Wanted: the rear half of the cover round a reception robot's foot. Heights are from the floor; x is left and y back from the column's axis.

- It meets the front half at y = 0. Half widths there: 183 up to 34 high, 150 at 160, 115 at 260, 80 at 360, 71.5 from 428 up.
- The cover above starts at 453.
- Inside stand a base plate, 8 to 18 high and reaching y = 234, and a mains inlet at y = 229, in a steel panel 88 wide that reaches from the base plate up to 64. The inlet's flange is 69 × 31, centred 43 high, and must stay open to the cord.
- M3 threads await it at 439 high, at 46.1° and 133.9° from x, and at 30.5 high, at 9.1°, 43.2°, 136.8° and 170.9°, all measured on the cover's outside and square to it.
- A 230 V supply inside, its top about 46 high, gives off some 25 W. The cover must not feed a fire or let a finger in.
- The installer takes it off to reach the floor anchors. 40 a year.

This is a big, smooth, double-curved shell with little detail, needed 40 times a year. Thermoforming gives that from one simple tool, and V0 ABS suits a cover round mains parts. The wall is 3 mm. The sides lean in by 3° from the parting, so the shell pulls straight off its tool.

The edge stops 0.25 short of y = 0, which leaves a 0.5 seam. The shell runs from 9 to 451 high, clear of the floor and 2 below the next cover. At the back it reaches y = 244, so its inner face passes the inlet's panel.

A routed window, 74 wide and open from the hem up to 62, leaves the inlet free. The inlet's panel shuts it from behind: it is 7 wider on each side and 2 higher, and its side edges stand some 10 from the shell, too near for a 12 mm test finger. High above the supply, 21 holes of 5 mm let warm air out through 21 × 19.6 = 412 mm², and each is too small for a finger. Six countersunk M3 screws lie flush and come out from outside.

CAD program (CadQuery, mm):

```python
"""Lower skirt back."""

import math
import cadquery as cq

Y, Z = cq.Vector(0, 1, 0), cq.Vector(0, 0, 1)


def sin(a):
    return math.sin(math.radians(a))


def cos(a):
    return math.cos(math.radians(a))


def tan(a):
    return math.tan(math.radians(a))


CLEAR = {3: 3.4}
CSK_D = {3: 6.72}  # heads of ISO 10642
PLATE_Z, PLATE_T = 8, 10
PLATE_TOP = PLATE_Z + PLATE_T
CLEAT_SCREW = 12.5
CLEAT_ANGLES = (9, 42, 138, 171)  # round the back skirt, before the draft, which shifts the screws by up to 1.3 degrees
SKIRT_WALL, SKIRT_DRAFT, SKIRT_SEAM = 3, 3, 0.5
HEM_Z = 9
KNEE_Z = 452
KNEE_GAP = 2
KNEE_FORMER, KNEE_ANGLES = KNEE_Z - 13, (45, 135)
INLET_WINDOW = (74, 62)
VENT_D, VENTS = 5, [(12 * k, z) for k in range(-3, 4) for z in (228, 240, 252)]
FOOT_ROWS = [  # z, half width, front, back, fullness in front, behind; the shield's half width and front
    (-45, 183, 210, 244, 12, 2.75, 80, 150), (-10, 183, 210, 244, 12, 2.75, 80, 150), (12, 183, 210, 244, 12, 2.75, 86, 158), (34, 183, 209, 244, 12, 2.75, 100, 174),
    (60, 178, 196, 238, 11, 2.7, 114, 187), (88, 171, 170, 214, 9, 2.55, 127, 190), (120, 162, 138, 177, 7, 2.4, 138, 184), (160, 150, 105, 138, 5, 2.3, 142, 170),
    (205, 135, 82, 109, 3.4, 2.2, 133, 150), (260, 115, 69, 88, 2.5, 2.15, 113, 123), (310, 96, 64, 78, 2.2, 2.1, 95, 101), (360, 80, 62, 73, 2, 2, 80, 83),
    (400, 73.5, 62, 71, 2, 2, 73.5, 73), (428, 71.5, 62, 70.5, 2, 2, 71.5, 70.5), (455, 71.5, 62, 70.5, 2, 2, 71.5, 70.5), (490, 71.5, 62, 70.5, 2, 2, 71.5, 70.5)]


def turned(*points):
    """A solid of revolution about z from its half section, in (diameter, z)."""
    return cq.Workplane("XZ").polyline([(d / 2, z) for d, z in points]).close().revolve(360, (0, 0, 0), (0, 1, 0))


def countersunk(m, depth):
    """A hole for an ISO 10642 screw, down from z = 0."""
    return turned((0, 6), (CSK_D[m], 6), (CSK_D[m], 0), (CLEAR[m], (CLEAR[m] - CSK_D[m]) / 2), (CLEAR[m], -depth), (0, -depth))


def even(rows, count, spans):
    """So many rows at even steps, on smooth curves through the given ones; the first columns, spans of them, measure the steps."""
    steps = [math.dist(a[:spans], b[:spans]) for a, b in zip(rows, rows[1:])]
    rates = [[(v - u) / h for u, v in zip(a, b)] for a, b, h in zip(rows, rows[1:], steps)]
    slopes = [rates[0], *([(p * k + q * h) / (h + k) for p, q in zip(a, b)] for a, b, h, k in zip(rates, rates[1:], steps, steps[1:])), rates[-1]]
    out = []
    for i in range(count):
        s, k = i * sum(steps) / (count - 1), 0
        while k < len(steps) - 1 and s > steps[k]:
            s, k = s - steps[k], k + 1
        t, h = s / steps[k], steps[k]
        out.append([(1 + 2 * t) * (1 - t) ** 2 * a + t * (1 - t) ** 2 * h * p + t * t * (3 - 2 * t) * b + t * t * (t - 1) * h * q
                    for a, b, p, q in zip(rows[k], rows[k + 1], slopes[k], slopes[k + 1])])
    return out


def row_at(rows, place, spans):
    """The section whose first column is place."""
    fine = even(rows, 400, spans)
    a, b = next((a, b) for a, b in zip(fine, fine[1:]) if a[0] <= place <= b[0])
    return [u + (v - u) * (place - a[0]) / (b[0] - a[0]) for u, v in zip(a, b)]


def reach(a, wide, deep, n):
    """Radius of a superellipse at the angle a."""
    return (abs(cos(a) / wide) ** n + abs(sin(a) / deep) ** n) ** (-1 / n)


def inset(arches, wall, ends):
    """The arches one wall further in; the first and last stay flat, and move in by ends."""
    moved = []
    for i, row in enumerate(arches):
        before, after = arches[max(i - 1, 0)], arches[min(i + 1, len(arches) - 1)]
        centre, new = (row[0] + row[-1]) * 0.5, []
        for k, p in enumerate(row):
            along = row[k + 1] - row[k - 1] if 0 < k < len(row) - 1 else Y
            normal = along.cross(after[k] - before[k]).normalized()
            new.append(p + normal * math.copysign(wall, normal.dot(centre - p)))
        if i in (0, len(arches) - 1):
            way = (row[-1] - row[0]).cross(Y).normalized()
            way = way * math.copysign(1, way.dot((after if i == 0 else before)[len(row) // 2] - centre))
            new = [p + way * (ends[i > 0] - way.dot(p - centre)) for p in new]
        moved.append(new)
    return moved


def section_edge(points, draft):
    lean = (points[-1] - points[0]).normalized() * tan(draft)
    ways = [(lean + Y) * (points[1] - points[0]).Length, (lean - Y) * (points[-1] - points[-2]).Length]
    return cq.Edge.makeSpline(points, tangents=ways, parameters=list(range(len(points))), scale=False)


def half_body(arches, wall=0.0, ends=(-1, -1), draft=0.0):
    """A smooth solid through the arches, flat on its parting plane. With a wall: the room inside, which reaches 0.3 past that plane."""
    if wall:
        arches = [[row[0] - Y * 0.3, *row[1:-1], row[-1] - Y * 0.3] for row in inset(arches, wall, ends)]
    return cq.Solid.makeLoft([cq.Wire.assembleEdges([section_edge(row, draft), cq.Edge.makeLine(row[-1], row[0])]) for row in arches])


def skirt_point(r, a, wide, z):
    """A point of a skirt's section, leaning in from the parting by the draft."""
    return cq.Vector(r * cos(a) * (1 - tan(SKIRT_DRAFT) * r * sin(a) / wide), r * sin(a), z)


def foot_point(row, a):
    """A squared section."""
    z, wide, _, back, _, n_back, *_ = row
    return skirt_point(reach(a, wide, back, n_back), a, wide, z)


def foot_arches():
    count = 20
    return [[foot_point(row, 180 * k / count) for k in range(count + 1)] for row in even(FOOT_ROWS, 36, 3)]


def skirt_spot(z, a):
    """A point on the outside of the skirt, and the level direction that is square to it there."""
    row = row_at(FOOT_ROWS, z, 3)
    along = foot_point(row, a + 0.2) - foot_point(row, a - 0.2)
    return foot_point(row, a), along.cross(Z).normalized()


def skirt_screws():
    """Where the screws of the skirt half are, and the way that their heads face."""
    rings = [(KNEE_FORMER, KNEE_ANGLES), (PLATE_TOP + CLEAT_SCREW, CLEAT_ANGLES)]
    return [(at - out * 0.15, out) for z, angles in rings for at, out in (skirt_spot(z, a) for a in angles)]


def skirt_window(wide, z0, z1):
    """A routed opening through one half."""
    return cq.Workplane("XZ", origin=(0, 0, (z0 + z1) / 2)).rect(wide, z1 - z0).extrude(-300).edges("|Y").fillet(4)


arches = foot_arches()
z1 = KNEE_Z - KNEE_GAP / 2
half = cq.Workplane("XY", origin=(0, SKIRT_SEAM / 2, HEM_Z)).box(600, 300 - SKIRT_SEAM / 2, z1 - HEM_Z, centered=(True, False, False))

window = skirt_window(INLET_WINDOW[0], -10, INLET_WINDOW[1])
vents = cq.Workplane("XZ").pushPoints(VENTS).circle(VENT_D / 2).extrude(-200)
screw = countersunk(3, 8).val()
screws = cq.Workplane("XY").newObject([screw.moved(cq.Location(cq.Plane(at, Z, out))) for at, out in skirt_screws()])

result = (
    cq.Workplane(obj=half_body(arches, draft=SKIRT_DRAFT))
    .cut(cq.Workplane(obj=half_body(arches, SKIRT_WALL, draft=SKIRT_DRAFT)), clean=False)
    .intersect(half, clean=False)
    .cut(window, clean=False)
    .cut(vents, clean=False)
    .cut(screws, clean=False)
)
```
